When a machine cuts with plasma, its flame torch is parked upright in the carriage's cover, with gas hoses still on. This part holds it.

- Below its collar the torch is 35 mm in diameter for 62 mm, then narrows to the nozzle; it is 86 mm long in all.
- The collar is a hexagon, 36 mm across flats, and the torch should hang by it.
- A valve may leak. That gas must come out above the cover, never inside, where a motor and switches sit.
- The cover's top is 1.5 mm sheet steel; a disc closes the part's foot.
- Beside the part, the cover's top has an open window of 98 x 77 mm, through which three hoses pass. Its edge is 26 mm from the torch's axis. The fuel is propane.
- The cover's side wall is 24.5 mm from the torch's axis.
- The torch is lifted out and put back by hand. 300 a year.

A plain length of steel tube does all of this, except that it can't by itself keep leaked gas out of the cover: 42 mm outside, 1.5 mm wall, 88 mm long. It needs only a saw cut. Mild steel welds gas-tight to both the cover and the disc, and it is powder coated with the cover.

The 39 mm bore settles how the torch hangs and how gas leaves. The hexagon measures 41.6 mm across corners, so its six corners rest on the rim. Its flats are narrower than the bore and leave 1.5 mm gaps, through which a leak escapes to the open air. The barrel has 2 mm of room all round, so it drops in easily.

A length of 88 mm keeps the nozzle 2 mm off the floor. The rim stands 3 mm above the cover, which gives the weld an edge. Outside, 3.5 mm remains to the cover's side.

The tube alone can't stop a leak from getting inside. Propane is half as heavy again as air, and the hose window begins only 5 mm from the tube, so gas that leaves at the rim can sink through it to the motor and switches. The cover's designer is therefore asked for closed sheet in place of the window, with three 30 mm holes, which let the hoses' 17 mm union nuts through. With a boot's lip of 3 mm all round, each hole takes up 36 mm, so their centres must be at least 38 mm apart. They must also be at least 42 mm from the torch's axis: 21 mm for the tube, 3 mm for its weld and 18 mm for the hole and lip. The two 10 mm hoses hang only 14 mm apart where they cross the sheet, so the designer of the hoses is asked to lead each to its own hole. The gas valves' inlets are only 14 mm above the cover, so two of the hoses cross the sheet at about 40° to it, and a plain grommet would gape. Each hole must be sealed by a rubber boot that snaps into its edge and has a soft neck tied tight round the hose: two for 10 mm hose and one for 13 mm. The boots are slipped on before the hoses' ends are crimped. As the cover is drawn, a leak can still get inside. It is kept out only with that sheet and those boots in place, so no machine may be made without them; the tube itself stays plain. The model below is the tube alone, since the disc, the cover and the boots are pieces of their own.

The model, in CadQuery:

```python
"""Torch cup. Holds the idle flame torch. It is welded tight, so gas from the nozzle leaves at its rim, outside the cover."""

import cadquery as cq

SKIN = 1.5
CUP_D = 42
CUP_L = 88

bore = CUP_D - 2 * SKIN

result = cq.Workplane("XY").circle(CUP_D / 2).circle(bore / 2).extrude(CUP_L)
```
